- Holds the tilt angle of a small drone camera by friction, while the pilot can still turn it by hand.
- Sits in a 2 mm gap between the camera's flat side, 12 mm from front to back and 19 mm high, and a fixed plate. The pivot is 3.5 mm behind the camera's front. It stays with the plate when the camera turns.
- An M2 pivot screw passes through its middle.
- A 2 mm stop pin on the camera also crosses the gap, 7.7 mm from the pivot. It swings 20 degrees to each side of straight down and must not touch the pad. It ends in a window in the plate, 7.3 mm wide, whose upper edge is 5.5 mm below the pivot.
- The camera weighs 8 g and shakes with the motors.
- One on each side, 6,000 a year.

Friction needs a steady push on the camera, also when the gap varies a little. Soft foam 3 mm thick, squeezed by a third into the 2 mm gap, gives that and damps some of the shaking. It is self-adhesive on the plate's side and die cut from sheet.

The pad is 10 mm wide and 10 mm high. It reaches 5 mm ahead of the pivot and the camera only 3.5 mm, so at least 1.5 mm of the foam stands out there unsqueezed, and the camera's front edge drags across it as the camera turns. Its height is limited by the stop pin: at the ends of its swing the pin's centre is 7.7 × cos 20° = 7.24 mm below the pivot and its upper edge 6.24 mm. A pad 12 mm high would end at 6 mm, which leaves 0.24 mm. That is too little: the cut and the sticking on by hand can each be out by as much, and squeezed foam bulges. Its lowest 0.5 mm would also hang over the plate's window, with nothing behind it. At 10 mm high the pad ends at 5 mm, 1.24 mm clear of the pin and 0.5 mm above the window.

A 3 mm hole keeps the foam 0.5 mm off the pivot screw, so the thread can't wind it up. Corners rounded by 3 mm are less likely to lift as the camera rubs past. How firmly it holds depends on the foam grade and is to be tried, and so is whether the camera's front edge peels it off.

The part in CadQuery (millimetres):

```python
"""Camera pad."""

import cadquery as cq

CAMERA_PAD_T = 3
CAMERA_PAD_W, CAMERA_PAD_H, CAMERA_PAD_HOLE = 10, 10, 3  # the height keeps it clear of the stop pin and the plate's window

pad = (
    cq.Workplane("XY")
    .box(CAMERA_PAD_W, CAMERA_PAD_H, CAMERA_PAD_T, centered=(True, True, False))
    .edges("|Z")
    .fillet(3)
    .faces(">Z")
    .workplane()
    .hole(CAMERA_PAD_HOLE)
)

result = pad
```
